This floor ties a rover's sensor box to the drive base below, and carries the box's electronics and two 1 kg battery packs; on a 20° slope the loaded box pulls sideways on it with about 420 N. From the box's middle, y rearward, the frame's side rails are 332 mm apart, with M6 nuts 20 mm up at y −208, 12 and 212, and the end rails 560 mm apart. The base's closed deck, a 1.5 mm sheet, has 6.6 mm holes over M6 threads in the bars below at x ±147, y −164 and 148, screw heads of 10.5 mm at x ±60 on the same rows, and a 48 mm grommet at (0, 182); M4 standoffs for the equipment are wanted at x ±112, y −253, −78 and 97, and M4 studs for the packs at (−132, 176), (−52, 258), (52, 176) and (132, 258), in ten boxes a year.

The floor must screw sideways to the rails and downward to the base, so it is a U of 2 mm 5052-H32: two flanges 34 mm high against the rails, and a flat between them. It is 331.4 mm wide, which leaves 0.3 mm at each side to drop it in, and 544 mm long.

The box's weight stands on its rails, so the four bolts take only the slope's pull, about 100 N each.

Holes of 13 mm clear the deck's screw heads and one of 51 mm the grommet, so the sheet lies flat. Six 7.1 mm and four 4 mm holes take press-in standoffs and studs, which need no access from below. As the deck is closed, a window of 196 × 290 mm can be cut from the middle; it saves 0.3 kg. Laser cutting and two bends make it.

CAD program (CadQuery, mm):

```python
"""Box floor."""

import cadquery as cq

CLEAR = {2: 2.4, 3: 3.4, 4: 4.5, 5: 5.5, 6: 6.6, 8: 9, 10: 11}
STANDOFF_D = {3: 4.2, 4: 7.1}
BASE_L = 632
SHEET_PLAY = 0.3
CROSS_BAR_Y = 156
DECK_SCREW_X = 60
BOX_BOLT_X = 147
DECK_HOLES = [(sx * DECK_SCREW_X, sy * CROSS_BAR_Y) for sx in (-1, 1) for sy in (-1, 1)]
BOX_BOLTS = [(sx * BOX_BOLT_X, sy * CROSS_BAR_Y) for sx in (-1, 1) for sy in (-1, 1)]
GROMMET_AT, GROMMET_HOLE = (0, 190), 40
SHEET_T = 2
BEND_R = 2
PROFILE = 40
FRAME_W = 412
FRAME_L = 640
PANEL_T = 4
FRAME_Y0 = -BASE_L / 2 + PANEL_T
BOX_Y = FRAME_Y0 + FRAME_L / 2
CROSS_L = FRAME_W - 2 * PROFILE
PANEL_CLEAR = {4: 5, 5: 6, 6: 7.5, 8: 9.5}  # wider than CLEAR, for the screws into the rails' nuts
PAN, PAN_SCREW_Y = (544, CROSS_L - 2 * SHEET_PLAY, 34), (-200, 20, 220)
PAN_WINDOW = (196, 290, 12)
RACK_Y = -70
RACK_FEET = [(sx * 112, y) for sx in (-1, 1) for y in (-175, 0, 175)]
PACK_AT = [(-92, 225), (92, 225)]
CRADLE_EARS = [(-40, -41), (40, 41)]


def shifted(points, by):
    return [(x + by[0], y + by[1]) for x, y in points]


def channel(length, width, height):
    """A sheet bent to a U, across x, with its underside on z = 0."""
    outer = (
        cq.Workplane("XY")
        .box(width, length, height, centered=(True, True, False))
        .edges("|Y and <Z")
        .fillet(BEND_R + SHEET_T)
    )
    inner = (
        cq.Workplane("XY", origin=(0, 0, SHEET_T))
        .box(width - 2 * SHEET_T, length, height - SHEET_T, centered=(True, True, False))
        .edges("|Y and <Z")
        .fillet(BEND_R)
    )
    return outer.cut(inner)


def in_pan(points):
    return shifted(points, (0, -BOX_Y))


RACK_STANDOFFS = shifted(RACK_FEET, (0, RACK_Y))
CRADLE_STUDS = [p for at in PACK_AT for p in shifted(CRADLE_EARS, at)]
PAN_HOLES = [(in_pan(BOX_BOLTS), CLEAR[6]), (in_pan(DECK_HOLES), 13), (in_pan([GROMMET_AT]), GROMMET_HOLE + 11),
             (in_pan(RACK_STANDOFFS), STANDOFF_D[4]), (in_pan(CRADLE_STUDS), 4)]

pan = channel(*PAN)
for points, d in PAN_HOLES:
    pan = pan.cut(cq.Workplane("XY").pushPoints(points).circle(d / 2).extrude(SHEET_T))

window_w, window_l, window_r = PAN_WINDOW
window = (
    cq.Workplane("XY")
    .center(0, -BOX_Y)
    .rect(window_w, window_l)
    .extrude(SHEET_T)
    .edges("|Z")
    .fillet(window_r)
)
side_holes = (
    cq.Workplane("YZ")
    .pushPoints([(y - BOX_Y, PROFILE / 2) for y in PAN_SCREW_Y])
    .circle(PANEL_CLEAR[6] / 2)
    .extrude(PAN[1], both=True)
)

result = pan.cut(window).cut(side_holes)
```
